We need 20 worm wheels a year for a rotary table. Each hangs under the turntable and turns it endlessly both ways, in an oil bath.

Heights are from the worm's axis, radii from the table's. The worm's axis passes at 765 mm. It is hardened, single start, right hand, normal module 6, pressure angle 20°, 86 mm pitch and 98 mm tip diameter. Its flanks have leads of 18.71 and 19.09 mm, so that moving it endwise takes up play. It runs at up to 667 rpm; the ratio is 240:1.

The turntable's seat is at +30 mm and reaches out to radius 705 mm. Its pilot is 1,319.8 mm across and 20 mm long. At radius 684 mm the seat has 24 M12 threads from 7.5° and two 12 mm dowel holes from 45°. The trough's floor is at -65 mm; the worm's housing begins at radius 741 mm.

Cutting takes 8.83 kN m, bearing and seal drag 1.5 kN m. Play at the tightest place is to be 0.04 mm.

The worm's flanks slide at π x 0.086 m x 667 / 60 = 3.0 m/s, so the wheel is tin bronze, CuSn12, which runs well on hardened steel. The tooth force is 10,330 / 0.722 = 14.3 kN. Over a 60 mm face and module 6 that is 40 N/mm².

The rim is hollowed to an 80 mm radius, so the teeth wrap round the worm. At the wheel's two faces the worm then still reaches 7.3 mm into the teeth; with a plain cylindrical rim it would be 1.5 mm.

A centrifugally cast ring is turned and drilled, then the 240 teeth are milled on five axes. Each side of a tooth follows its own lead. Lapping on the table's own bearing removes the milling marks.

The 1,320 mm bore has 0.2 mm of play on the pilot, because the wheel is centred by dial gauge before its dowel holes are reamed. At friction 0.1, each of the 24 screws must press with 10,330 / 0.684 / 2.4 = 6.3 kN, which is easy for M12. Three M10 threads serve for lifting.

The model, in build123d:

```python
"""Worm wheel. Its throated teeth wrap round the worm and bear on it in lines."""

from math import atan2, cos, degrees, hypot, pi, radians, sin, sqrt, tan, tau
from build123d import *

PITCH = {4: 0.7, 5: 0.8, 6: 1, 8: 1.25, 10: 1.5, 12: 1.75, 16: 2, 24: 3, 30: 3.5, 36: 4}  # ISO 261
CORE = {4: 3.3, 5: 4.2, 6: 5, 8: 6.8, 10: 8.5, 12: 10.2, 16: 14, 24: 21, 30: 26.5, 36: 32}
CLEAR = {4: 4.5, 5: 5.5, 6: 6.6, 8: 9, 10: 11, 12: 13.5, 16: 17.5, 24: 26, 30: 33}  # ISO 273
SINK = {4: 8, 5: 10, 6: 11, 8: 15, 10: 18, 12: 20, 16: 26, 24: 40, 30: 50}  # DIN 974
PIPE = {"G1/4": (13.16, 1.337, 11.8, 14), "G3/8": (16.66, 1.337, 15.25, 14), "G1/2": (20.96, 1.814, 19, 17)}
SUNK = {d: d + 1 for d in SINK}  # depth of a counterbore
DOWN = (0, 0, -1)
LEAD_IN = (1, 3)
MODULE, WHEEL_TEETH, LEAD_ANGLE, PRESSURE_ANGLE = 6, 240, 4, 20  # normal module; one start, right hand
WHEEL_D = MODULE * WHEEL_TEETH / cos(radians(LEAD_ANGLE))
WORM_D = 86
WORM_Y = 765
LEAD = pi * WHEEL_D / WHEEL_TEETH
LEAD_STEP = 0.38  # the two flanks' leads differ by this: the worm's thread thickens toward -x
WHEEL_W = 60
WHEEL_BORE = 1320
THROAT_R, WHEEL_BACKLASH = 80, 0.04  # it is set after lapping, at the tightest place of a full turn
WHEEL_FLANK_PAST, WHEEL_ROOT_GAP = 0.9, 2  # the wheel's flanks and roots run so far past the worm's tip
WHEEL_SCREWS, WHEEL_DOWELS, WHEEL_DOWEL = (684, 24, 7.5), (684, 2, 45), (12, 60)
WHEEL_EYES = (WHEEL_SCREWS[0], 3, 0)  # for lifting
WORM_TIP_D = WORM_D + 2 * MODULE
FLANK_SLOPE = tan(radians(PRESSURE_ANGLE)) / cos(radians(LEAD_ANGLE))  # in the axial plane


def polar(r, angle):
    return r * cos(radians(angle)), r * sin(radians(angle))


def circle(pattern, z=0):
    """The points of a hole circle."""
    r, count, first = pattern
    return [(*polar(r, first + k * 360 / count), z) for k in range(count)]


def facing(point, way):
    """A place whose z points along way; its x is level."""
    across = (1, 0, 0) if way[0] == way[1] == 0 else (-way[1], way[0], 0)
    return Plane(point, across, way).location


def section(points, plane=Plane.XZ):
    """A closed outline; a third number rounds that corner."""
    with BuildSketch(plane) as sketch:
        with BuildLine():
            Polyline(*[p[:2] for p in points], close=True)
        make_face()
        for u, v, r in [p for p in points if len(p) == 3]:
            fillet(sketch.vertices().sort_by_distance((u, v, 0))[0], r)
    return sketch.sketch


def stepped(z0, *steps, edge=0):
    """The half section of a shaft that starts at z0: (diameter, up to z) in turn, both ends chamfered by edge."""
    points = []
    for d, z1 in steps:
        points += [(d / 2, z0), (d / 2, z1)]
        z0 = z1
    (ra, za), (rb, zb) = points[0], points[-1]
    if edge:
        points = [(ra - edge, za), (ra, za + edge), *points[1:-1], (rb, zb - edge), (rb - edge, zb)]
    return section([(0, za), *points, (0, zb)])


def drill(places, *steps):
    """A stepped hole down from each place: (diameter, depth) from the mouth inward."""
    cutter = Solid.revolve(stepped(0, *((d, -depth) for d, depth in steps)).face(), 360, Axis.Z)
    with Locations(*places):
        add(cutter, mode=Mode.SUBTRACT)


def tap(places, d, depth):
    drill(places, (d, depth), (CORE[d], depth + 3 * PITCH[d]))


def counterbore(places, d, through, sink=None):
    drill(places, (SINK[d], sink or SUNK[d]), (CLEAR[d], through))


def lead_in(places, d):
    with Locations(*places):
        Cone(d / 2, d / 2 + LEAD_IN[0], LEAD_IN[1], align=(Align.CENTER, Align.CENTER, Align.MAX), mode=Mode.SUBTRACT)


def port(places, size, *passage):
    d, pitch, core, depth = PIPE[size]
    drill(places, (d, depth), (core, depth + round(3 * pitch)), *passage)


def cut_holes(table):
    """Cuts a piece's hole table: each row gives the places and sizes of like holes."""
    for kind, rows in table.items():
        for row in rows:
            {"tapped": tap, "counterbored": counterbore, "lead_ins": lead_in, "ports": port}.get(kind, drill)(*row)


def wheel_holes():
    return {"counterbored": [([facing(p, DOWN) for p in circle(WHEEL_SCREWS, -WHEEL_W / 2)], 12, WHEEL_W)],
            "dowelled": [([facing(p, DOWN) for p in circle(WHEEL_DOWELS, -WHEEL_W / 2)], (WHEEL_DOWEL[0], WHEEL_W))],
            "tapped": [([facing(p, DOWN) for p in circle(WHEEL_EYES, -WHEEL_W / 2)], 10, 20)]}


def wheel_tip_r(z):
    """The radius of the wheel's hollow rim at the height z."""
    return WHEEL_D / 2 + MODULE + THROAT_R - sqrt(THROAT_R**2 - z**2)


def wheel_flank(side, z, y):
    """The point of the wheel that one side of the worm's thread touches at the height z and at y."""
    lead, reach = LEAD + side * LEAD_STEP / 2, WORM_Y - y
    pitch_r, r = WHEEL_TEETH * lead / tau, hypot(reach, z)
    x = flank_z((side < 0) - atan2(z, reach) / tau, side, r) - side * WHEEL_BACKLASH / 2
    contact_x = (y - pitch_r) / (side * FLANK_SLOPE * reach / r + lead / tau * z / r**2)
    return Vector(contact_x, y, z).rotate(Axis.Z, degrees((contact_x - x) / pitch_r))


def wheel_section(z):
    """The wheel's teeth in the level section at the height z, with rounded roots."""
    foot, tip, pitch = WORM_Y - sqrt((WORM_TIP_D / 2 + WHEEL_FLANK_PAST) ** 2 - z**2), wheel_tip_r(z), 360 / WHEEL_TEETH

    def flank(side):
        top = tip
        for _ in range(6):
            top -= hypot(*tuple(wheel_flank(side, z, top))[:2]) - tip
        return Edge.make_spline([wheel_flank(side, z, y) for y in (top, (top + foot) / 2, foot)], parameters=[0, 0.5, 1])

    left, right = flank(1), flank(-1)
    bottom = (right @ 1 + left @ 1) / 2 + (right % 1 + left % 1).normalized() * (WHEEL_ROOT_GAP - WHEEL_FLANK_PAST)
    root = Edge.make_spline([right @ 1, bottom, left @ 1], parameters=[0, 0.5, 1])
    land = Edge.make_line(left @ 0, (right @ 0).rotate(Axis.Z, pitch))
    return Face(Wire([edge.rotate(Axis.Z, k * pitch) for k in range(WHEEL_TEETH) for edge in (right, root, left, land)]))


def flank_z(turn, side, r):
    """Where one side of the worm's groove lies at the radius r, so many turns from the middle."""
    return turn * (LEAD + side * LEAD_STEP / 2) + side * (LEAD / 4 + (r - WORM_D / 2) * FLANK_SLOPE)


with BuildPart() as wheel:
    loft([wheel_section(WHEEL_W * k / 4) for k in range(-2, 3)], clean=False)
    Hole(WHEEL_BORE / 2, WHEEL_W)
    cut_holes(wheel_holes())

result = wheel.part
```
